By hand, this lever latches a folding drone arm open. Datum: on the arm tube's axis, above the arm's hinge; x outward, z up, in mm.

- It turns on a 6 mm pin at x 11, z 36, through a fixed lug 14 wide with a 7 radius.
- On the arm, a rib 14 wide reaches up to z 43, from x 22 to 97. Beside lug and rib, the metal under the lever reaches up to z 27.5.
- Across the rib lies a 9.94 mm keeper pin, 24 long, at x 35, z 36 when latched. Springs press it outward; it can move 0.5 in and 1 out. The lever must hold it there against 850 N, and 1.7 kN in a hard landing.
- It must stay shut by itself. A 6 mm lock pin with a 25 grip then passes lever and rib at x 83, z 36.
- At most 100 N at the hand; wet gloves.

Number needed: 1,200 a year.

A channel over lug and rib puts a hook on each side of the arm, so the keeper is pulled squarely. The gap is 14.4 mm and the outside 24.6 mm, which leaves cheeks of 5.1 mm and suits the lock pin's 25 mm grip. The channel's roof lies at z 44.5, clear of the rib by 1.5 mm.

Each hook is one flank of a slot. At the keeper's seat it is 8° past centre, so the keeper must pass a point of greatest spring force on the way in. After that the spring pulls the lever shut. The tail reaches x 99, 88 mm from the pivot; I estimate 75 N there, to be tried with gloves.

It is milled from 7075-T6. Outline, holes and hooks are cut through both cheeks in one set-up, so the hooks match. Hard anodising protects them where they rub on the keeper.

The part in build123d (millimetres):

```python
"""Buckle lever. A channel over the fixed lug and the arm's rib. The hooks in its cheeks draw the sprung keeper in, and so the arm on to its stop, with 850 N;
they go past centre, so that spring and arm's weight pull the lever shut. It shuts and opens with 75 N at its tail."""

import math
from build123d import *

LEAD_IN = 0.5
LATCH_Z = 36
LEVER_X, SAFETY_X, LATCH_PIN_D = 11, 83, 6
KEEPER_X = 35
KEEPER_D = 10
KEEPER_IN = 0.5
HOOK_R, HOOK_PAST_CENTRE, HOOK_TIP_R = 16, 8, 1.5
LEVER_W = 24.6
LEVER_GAP = 14.4
LEVER_NOSE_R = 8
LEVER_WEB_Z = 44.5
LEVER_BACK = [(14, 54), (38, 55), (70, 50), (99, 50), (99, 45), (91, 28)]
PIN_PLAY = 0.06
KEEPER_R = (KEEPER_D - PIN_PLAY) / 2
SAFETY_HOLE = 6.1
DOWN = (Align.CENTER, Align.CENTER, Align.MAX)


def tangent(point, centre, radius, side):
    """Where a line from the point touches the circle; side 1 lies anticlockwise of the point."""
    way = Vector(point) - Vector(centre)
    return tuple(Vector(centre) + way.normalized().rotate(Axis.Z, side * math.degrees(math.acos(radius / way.length))) * radius)[:2]


def turned(profile):
    """A solid of revolution about Z from (radius, z) points."""
    with BuildPart() as part:
        with BuildSketch(Plane.XZ):
            Polygon(*profile, align=None)
        revolve(axis=Axis.Z)
    return part.part


def bored(d, depth, lead=0.0, point=False):
    """The room of a hole that goes down from z = 0, with a lead-in chamfer or a drill's point."""
    r = d / 2
    mouth = [(0, 0), (r + lead, 0), (r, -lead)] if lead else [(0, 0), (r, 0)]
    return turned([*mouth, (r, -depth), (0, -depth - (r * math.tan(math.radians(20)) if point else 0))])


Y_IN = Rot(90, 0, 0)


def keeper_slot():
    """The slot in the lever's cheeks. Its outer flank is a hook, whose crest lies just short of the keeper's seat."""
    keeper, back, below = Vector(KEEPER_X, LATCH_Z), KEEPER_X - KEEPER_IN - 2, LATCH_Z - 2 * LEVER_NOSE_R
    hook = keeper + Vector(KEEPER_R + HOOK_R, 0).rotate(Axis.Z, -HOOK_PAST_CENTRE)
    with BuildSketch() as sketch:
        Polygon((back - KEEPER_R, LATCH_Z), (back - KEEPER_R, below), (hook.X, below), (hook.X, hook.Y), (KEEPER_X, LATCH_Z), align=None)
        SlotCenterPoint(((back + KEEPER_X) / 2, LATCH_Z), (KEEPER_X, LATCH_Z), 2 * KEEPER_R)
        with Locations(hook):
            Circle(HOOK_R, mode=Mode.SUBTRACT)
    return sketch.sketch


lug, bottom = (LEVER_X, LATCH_Z), LATCH_Z - LEVER_NOSE_R
with BuildPart() as part:
    with BuildSketch(Plane.XZ) as side:
        Polygon((LEVER_X, bottom), *LEVER_BACK[::-1], tangent(LEVER_BACK[0], lug, LEVER_NOSE_R, 1), lug, align=None)
        with Locations(lug):
            Circle(LEVER_NOSE_R)
        fillet([side.vertices().sort_by_distance((*p, 0))[0] for p in LEVER_BACK[:3]], 14)
        fillet([side.vertices().sort_by_distance((*p, 0))[0] for p in LEVER_BACK[3:]], 2)
        add(keeper_slot(), mode=Mode.SUBTRACT)
        fillet(side.vertices().sort_by_distance((KEEPER_X + KEEPER_R, bottom, 0))[0], HOOK_TIP_R)
        for x, d in ((LEVER_X, LATCH_PIN_D + 0.05), (SAFETY_X, SAFETY_HOLE)):
            with Locations((x, LATCH_Z)):
                Circle(d / 2, mode=Mode.SUBTRACT)
    extrude(amount=LEVER_W / 2, both=True)
    with Locations((SAFETY_X / 2, 0, LEVER_WEB_Z)):
        Box(200, LEVER_GAP, 30, align=DOWN, mode=Mode.SUBTRACT)
    with Locations(Pos(SAFETY_X, -LEVER_W / 2, LATCH_Z) * Y_IN):
        add(bored(SAFETY_HOLE, 1, LEAD_IN), mode=Mode.SUBTRACT)

result = part.part
```
